- Carries the left end of a wheelchair backrest and lets its recline be set by hand over 25 degrees.
- Datum: the recline pivot, an M8 bolt; positions are (rearward, up).
- Its inner face lies against a fixed hinge plate 5 thick. A second M8 clamp bolt at (32, 0) runs in that plate's curved slot.
- An M6 screw, put in from inside through a hole in the fixed plate, pins the recline at (33.1, −25.9). It is taken out at every change.
- Backrest fold axle: 12 in diameter, with an M6 thread in its end, at (63, 93).
- Backrest stop: a 16 mm round with an M8 thread, at (34.4, 36.4).
- Load: 2.1 kN on the M6 screw when the rider pushes back.
- 300 a year; occasional rain.

Five fixings in one plane call for a flat plate. It is 4 mm S235, laser-cut and powder coated.

The recline pin decides the material. Its M6 thread is cut straight into the plate and used at every adjustment, and steel stands that better than aluminium. Four turns hold the screw in place, while the 2.1 kN acts across it: 2,100 / (6 × 4) = 88 MPa on the hole.

The outline is a band drawn round the holes, with a 15 mm radius at the fold axle. The pin's force at 42 mm from the pivot gives 88 N m. At the stop hole the plate is about 52 wide, so it bends to only some 50 MPa. The bolts pass through 8.4 holes and the axle's screw through 6.6.

The model, in FreeCAD:

```python
"""Upper hinge left. The origin is the seat's pivot, so the recline pivot stands at (143, 271); x is rearward, y is up, and the inner face lies on z = 0."""

import math
import FreeCAD as App
import Part
from FreeCAD import Vector

CLEAR = {3: 3.4, 4: 4.5, 5: 5.5, 6: 6.6, 8: 9, 10: 11}
RECLINE_PIVOT = (143, 271)
RECLINE_R = 32
RECLINE_INDEX = (42, -38)
FOLD = (206, 364)
BACK_LEAN = 8
UPPER_HINGE_T = 4
UPRIGHT = (25, 20, 1.5)
STOP_D = 16
BACK_STOP = (-(UPRIGHT[0] + STOP_D) / 2, -60)


def polar(r, angle, about=(0, 0)):
    return about[0] + r * math.cos(math.radians(angle)), about[1] + r * math.sin(math.radians(angle))


def heading(a, b):
    return math.degrees(math.atan2(b[1] - a[1], b[0] - a[0]))


def hull(*circles):
    """What a band round these circles (x, y, radius) takes in; they are listed anticlockwise."""
    pairs = list(zip(circles, circles[1:] + circles[:1]))
    normals = [heading(a, b) - math.degrees(math.acos((a[2] - b[2]) / math.dist(a[:2], b[:2]))) for a, b in pairs]
    edges = []
    for (a, b), n, m in zip(pairs, normals, normals[1:] + normals[:1]):
        start, end = Vector(*polar(a[2], n, a)), Vector(*polar(b[2], n, b))
        middle = Vector(*polar(b[2], n + (m - n) % 360 / 2, b))
        edges.append(Part.LineSegment(start, end).toShape())
        edges.append(Part.Arc(end, middle, Vector(*polar(b[2], m, b))).toShape())
    return Part.Face(Part.Wire(edges))


def holes(d, *centres):
    return [Part.makeCylinder(d / 2, UPPER_HINGE_T + 2, Vector(x, y, -1)) for x, y in centres]


RECLINE_CLAMP, RECLINE_PIN = polar(RECLINE_R, 0, RECLINE_PIVOT), polar(*RECLINE_INDEX, RECLINE_PIVOT)
STOP_BOLT = polar(math.hypot(*BACK_STOP), heading((0, 0), BACK_STOP) - BACK_LEAN, FOLD)

profile = hull((130, 259, 4), (180, 236, 4), (194, 282, 4), (*FOLD, 15), (137, 276, 8))
plate = profile.extrude(Vector(0, 0, UPPER_HINGE_T))

cutters = holes(8.4, RECLINE_PIVOT, RECLINE_CLAMP, STOP_BOLT)
cutters += holes(CLEAR[6], FOLD)
cutters += holes(6, RECLINE_PIN)

result = plate.cut(cutters)
Part.show(result)
```
